Peak torque of 204 N m, and tilting moments of the same order, pass through this piece from a joint's reducer into the next link of a robot arm. Distances count outward from the face of the reducer's output ring. The ring is 85 mm across with a 64 mm bore, has twelve M4 threads on a 77 mm circle, and stands 10 mm proud of the reducer's fixed part, on which twelve screw heads, 7 mm across and 4 mm high, stand on a 102 mm circle. The next link has a skirt bored to 103 mm, with its mouth 1 mm inward of that face and its shoulder, which leaves 90 mm open, 11 mm outward; 24 radial M3 screws pass it at 4 mm, an O-ring lies in it near 8.6 mm, and a 3 mm dowel at radius 48.25 crosses its shoulder. A 16.96 mm cable tube is bonded in the centre. Around the piece, inward of the skirt, a fixed ring leaves 103.8 mm. Three per arm make 2,400 a year.

Every working surface here is round and shares one axis, so I turn the flange from 6061-T6, drill it and anodise it.

It is an 11 mm thick disc. Twelve M4 × 20 screws pass through it and keep 9 mm of thread in the reducer's ring. At 5 kN each, which strength 10.9 allows, and a friction of 0.1 they hold 12 × 5000 × 0.1 × 0.0385 = 231 N m.

The outside is the spigot, 102.97 mm across, which gives the skirt 0.015 mm of radial play. Its 24 threads run radially into the solid disc. At 2 kN a screw and a friction of 0.1 that seam holds 247 N m.

A rim reaches 5 mm back over the reducer's ring and centres the flange on it with 0.02 mm of radial play. The rim also lengthens the spigot to 16 mm, and stops 1 mm short of the fixed screw heads. The bore is 17 mm, which leaves a glue line of 0.02 mm round the tube.

The model, in build123d:

```python
"""Large output flange. The face of the reducer's output ring is at z = -67, and outward is -z."""

import math
from dataclasses import dataclass
from build123d import *

SEAM = 9
SPIGOT_STOP = 4
BAND_THICK = 1.5
SKIRT_WALL, SPIGOT_WALL, SEAM_SCREW_AT = 4, 6.5, 3
DOWEL = 3
PLAY = 0.02
LEAD_IN = 0.5
SEAM_PLAY = 0.015
SLANT = 26
BEARING_WIDTH = 7
BEARING_SECTION = 6
TUBE_BEARING_WIDTH = 4
PRELOAD_GAP = 1
CAM_RECESS = 3
CAM_WEB = 2.5
BRAKE_HEIGHT = 14
NUT = 2.5
ENCODER_GAP = 0.5
READER = 3.5
CARRIER = 3
BOARD_LIFT = 4
PILLAR = 28
PITCH = {2: 0.4, 2.5: 0.45, 3: 0.5, 4: 0.7, 6: 1, 8: 1, 10: 0.5, 17: 1}  # from M8 on, the fine threads of panel fittings and lock nuts
CLEAR = {2: 2.4, 2.5: 2.9, 3: 3.4, 4: 4.5, 6: 6.6, 8: 9}


@dataclass(eq=False)
class Size:
    """One of the two sizes of joint. Round sizes are radii; z is the joint's axis and x its port's."""

    name: str
    belly: float  # the barrel at its widest
    rim: float  # the barrel and the port at their seams
    nose: float  # from the port's axis to the output end
    port: float  # from the joint's axis to the port's shoulder
    top: float  # the cap's face
    parting: float  # the slanted rim, on the axis
    reach: float  # half the height of the port's blend
    dish: float
    wall: float
    seam_screws: int
    gear: float  # the reducer's outer ring
    gear_bolts: float
    spline: float  # its circular spline
    spline_bolts: float
    spline_proud: float
    teeth: float  # its pitch circle
    bolt: float
    bolts: int
    cam_screw: float
    o_ring: float
    shaft: float
    shaft_bore: float
    stator: float
    rotor: float
    stack: float
    stator_front: float
    casing: float
    lead_notch: float  # width
    brake: float
    brake_bolts: float
    pillars: float
    tube: float
    tube_journal: float
    tube_bore: float
    tube_bearing: float
    clip: float  # the shaft's snap ring: thickness, width, and the depth of its groove
    clip_width: float
    clip_groove: float
    nut: float  # across its flats
    output_track: float
    motor_track: float
    board: float
    board_flat: float
    board_hole: float
    tube_socket: float  # the mouth of the socket for the bus that comes through the tube
    motor_socket: float
    pegs: tuple  # holes for the sockets' pegs: x, y, diameter
    bridges: tuple  # the middle of each half bridge: x, y, angle
    pad: tuple  # the thermal pad under it: length, width
    tie: float
    bundle: float  # of the bus
    plate_flat: float
    posts: float  # the circle of the cap's screws, and of the board's
    low_lug: float

    def __post_init__(self):
        self.skirt = self.rim - BAND_THICK
        self.spigot = self.skirt - SKIRT_WALL
        self.throat = self.spigot - SPIGOT_WALL
        self.dowel = self.spigot - SPIGOT_WALL / 2
        self.seam = -self.nose - SEAM
        self.offset = self.port - self.seam
        self.flange_back = self.seam - SPIGOT_STOP
        self.flange_rim = 3 - self.nose
        self.gear_front = 8 - self.nose
        self.spline_front = self.gear_front - self.spline_proud
        self.cam_front = self.spline_front + 1
        self.shaft_front = self.cam_front + CAM_RECESS + CAM_WEB
        self.cam_bolts = (self.shaft + self.shaft_bore) / 2
        self.bearing = self.shaft + BEARING_SECTION
        self.retainer_bolts = self.bearing + 3
        self.pilot = self.spline + 0.5
        self.seal = self.shaft + 5
        self.tail = self.shaft - 0.5
        self.seat_bore = self.casing + 0.5
        self.stator_back = self.stator_front + self.stack
        self.lead = self.stator - 1.8
        self.rear_bearing = self.stator_back + 6
        self.casing_back = self.rear_bearing + BEARING_WIDTH + PRELOAD_GAP + 2
        self.brake_back = self.casing_back + BRAKE_HEIGHT
        self.shaft_back = self.brake_back + 6
        self.tube_seat = self.shaft_back - TUBE_BEARING_WIDTH - 1.5
        self.tracks = self.shaft_back + 4
        self.tube_back = self.tracks + NUT + 0.5
        self.reader = self.motor_track + 3
        self.carrier = self.tracks + ENCODER_GAP + READER
        self.board_at = self.carrier + CARRIER + BOARD_LIFT
        self.cap_seat = self.low_lug + PILLAR
        self.port_plane = Plane((self.port, 0, 0), x_dir=(0, 1, 0), z_dir=(1, 0, 0))
        self.rim_plane = Plane.XY.offset(self.parting).rotated((0, -SLANT, 0))


LARGE = Size(
    "Large", belly=60, rim=57, nose=65, port=71, top=78, parting=42, reach=63, dish=40, wall=4, seam_screws=24,
    gear=55, gear_bolts=51, spline=42.5, spline_bolts=38.5, spline_proud=10, teeth=32, bolt=4, bolts=12, cam_screw=2.5, o_ring=45.75,  # size 25 hat unit
    shaft=15, shaft_bore=10.5, stator=42.5, rotor=30, stack=22, stator_front=-21, casing=46, lead_notch=11, brake=36, brake_bolts=32, pillars=42,
    tube=9.5, tube_journal=8.5, tube_bore=7, tube_bearing=11.5, clip=1.5, clip_width=2.3, clip_groove=0.5, nut=20, output_track=19, motor_track=27,
    board=49, board_flat=35, board_hole=10, tube_socket=33, motor_socket=31, tie=14, bundle=1.9, plate_flat=41, posts=45, low_lug=27,
    pegs=tuple((x, y, 3) for x in (30.42, -37.58) for y in (-2.35, 2.35)), bridges=((-24.5, 16, 90), (0, 23.5, 0), (16.5, 16, 90)), pad=(18, 6),
)


def chamfered(corners):
    """Corners (radius, height); one with a third number is chamfered by that much."""
    points = []
    for k, (r, z, *cut) in enumerate(corners):
        if not cut:
            points.append((r, z))
            continue
        for other in (corners[k - 1], corners[(k + 1) % len(corners)]):
            share = cut[0] / math.dist((r, z), other[:2])
            points.append((r + (other[0] - r) * share, z + (other[1] - z) * share))
    return points


def section(corners, plane=Plane.XY):
    """The half section of a round piece about the plane's z axis."""
    with BuildSketch(Plane(plane.origin, x_dir=plane.x_dir, z_dir=-plane.y_dir)) as sketch:
        with BuildLine():
            Polyline(chamfered(corners), close=True)
        make_face()
    return sketch.sketch


def bolt_circle(radius, z, count, facing=1, start=0, plane=Plane.XY):
    """Places on a circle, with z out of the face: up (1) or down (-1)."""
    return [plane.location * Rot(0, 0, start + k * 360 / count) * Pos(radius, 0, z) * Rot(0 if facing > 0 else 180, 0, 0) for k in range(count)]


def radial(radius, z, angles, plane=Plane.XY):
    """Places on a round face, with z outward."""
    return [plane.location * Rot(0, 0, angle) * Pos(radius, 0, z) * Rot(0, 90, 0) for angle in angles]


@dataclass
class Holes:
    places: list
    d: float
    depth: float
    tap: float = 0
    thread: float = 0
    sink: float = 0
    reamed: bool = False


def tapped(places, size, thread):
    return Holes(places, size - PITCH[size], thread + 2 * PITCH[size], size, thread)


def drill(*patterns):
    """Cuts holes in the piece that is being built; blind ones end in the drill's point."""
    for h in patterns:
        mouth, point = (h.tap or h.d) / 2, h.d / 2 * math.tan(math.radians(31))
        side = [(0, 1), (h.sink / 2 + 1, 1), (mouth, mouth - h.sink / 2)] if h.sink else [(0, 0.1), (mouth, 0.1)]
        if h.tap:
            side += [(mouth, -h.thread), (h.d / 2, -h.thread)]
        cutter = revolve(section([*side, (h.d / 2, -h.depth), (0, -h.depth - point)]), mode=Mode.PRIVATE)
        with Locations(*h.places):
            add(cutter, mode=Mode.SUBTRACT)


def seam_places(j, radius, plane):
    """At 2 kN each the screws take up the play and clamp the skirt on the spigot; a large seam holds the joint's peak torque by friction alone."""
    return radial(radius, SEAM_SCREW_AT, [(k + 0.5) * 360 / j.seam_screws for k in range(j.seam_screws)], plane)


def spigot_holes(j, plane):
    return [tapped(seam_places(j, j.spigot, plane), 3, SPIGOT_WALL + 1),
            Holes(bolt_circle(j.dowel, -SPIGOT_STOP, 1, -1, plane=plane), DOWEL - 0.02, 5.5, reamed=True)]


def output_flange_outline(j):
    rim, pilot = j.spigot - SEAM_PLAY, j.spline + PLAY
    return [(j.tube_journal, j.flange_back), (rim, j.flange_back, 1), (rim, j.flange_rim, LEAD_IN), (pilot, j.flange_rim, LEAD_IN),
            (pilot, j.spline_front), (j.tube_journal, j.spline_front, LEAD_IN)]


def output_flange_holes(j):
    return Holes(bolt_circle(j.spline_bolts, j.flange_back, j.bolts, -1), CLEAR[j.bolt], j.spline_front - j.flange_back + 0.5)


L = LARGE
j = L

with BuildPart() as flange:
    revolve(section(output_flange_outline(j)))
    drill(output_flange_holes(j), *spigot_holes(j, Plane.XY.offset(j.seam)))

result = flange.part
```
